A ventilated transformer cabinet draws its cooling air through the floor between two steel bearers. This part closes that opening. The datum is the middle of the opening, level with its underside.

- The bearers' upright faces stand at x = ±269 mm and rise 43 mm from the datum plane.
- Front and rear rails offer ledges in that plane, from y = ±218 to ±239 mm, where their bends begin.
- Free air area: at least 0.06 m².
- A 12 mm test finger must not pass.
- An M8 earth stud is welded on top at x = -111, y = -191 mm. A copper strap 45 mm wide lies flat round it.
- It must join the frame electrically, so that fault current can leave through it.
- Dry indoor air; 600 a year.

The part needs many narrow openings and plain metal round the stud. I use 2 mm DC01 sheet, turret punched because one slot repeats 152 times, then bent. It is powder coated only once it is welded into the frame, with the stud and the steel under the strap masked: coating in the welds or under the strap would stand in the way of the fault current.

Slots of 50 x 9 mm stop the finger. Eight columns at 60 mm and 19 rows at 18 mm give 152 × 433 mm² = 0.066 m². The rows end 166.5 mm from the middle, which leaves the stud and strap on solid sheet.

Two lips, 20 mm high, turn up against the bearers for welding. They can be sprung outward to take up width tolerance. The sheet is 477 mm deep, so it lies on both ledges and stops 0.5 mm short of the rails' bends.

The model, in CadQuery:

```python
"""Floor screen. Origin: the middle of the underside."""

import cadquery as cq

WIDTH = 762
DEPTH = 490
FRAME_T = 2
CORNER_GAP = 0.5  # between flanges that meet
BEARER_W = 110
FLOOR_LIP = 20  # the lips are sprung to the bearers for welding, which takes up the tolerance of the widths
SLOT_L, SLOT_W, SLOT_PITCH, SLOT_COUNT = 50, 9, (60, 18), (8, 19)  # too narrow for a finger
FLOOR_W = WIDTH - 2 * (FRAME_T + BEARER_W)
FLOOR_D = DEPTH - 2 * (3 * FRAME_T + CORNER_GAP)  # clear of the rails' bends


def bent_block(width, bottom, radius):
    """A block up to the top of the lips, with its lower left and right edges rounded."""
    return (
        cq.Workplane("XY", origin=(0, 0, bottom))
        .box(width, FLOOR_D, FLOOR_LIP - bottom, centered=(True, True, False))
        .edges("|Y and <Z")
        .fillet(radius)
    )


slots = (
    cq.Workplane("XY")
    .rarray(*SLOT_PITCH, *SLOT_COUNT)
    .slot2D(SLOT_L, SLOT_W)
    .extrude(FRAME_T)
)

screen = (
    bent_block(FLOOR_W, 0, 2 * FRAME_T)
    .cut(bent_block(FLOOR_W - 2 * FRAME_T, FRAME_T, FRAME_T))
    .cut(slots)
)

result = screen
```
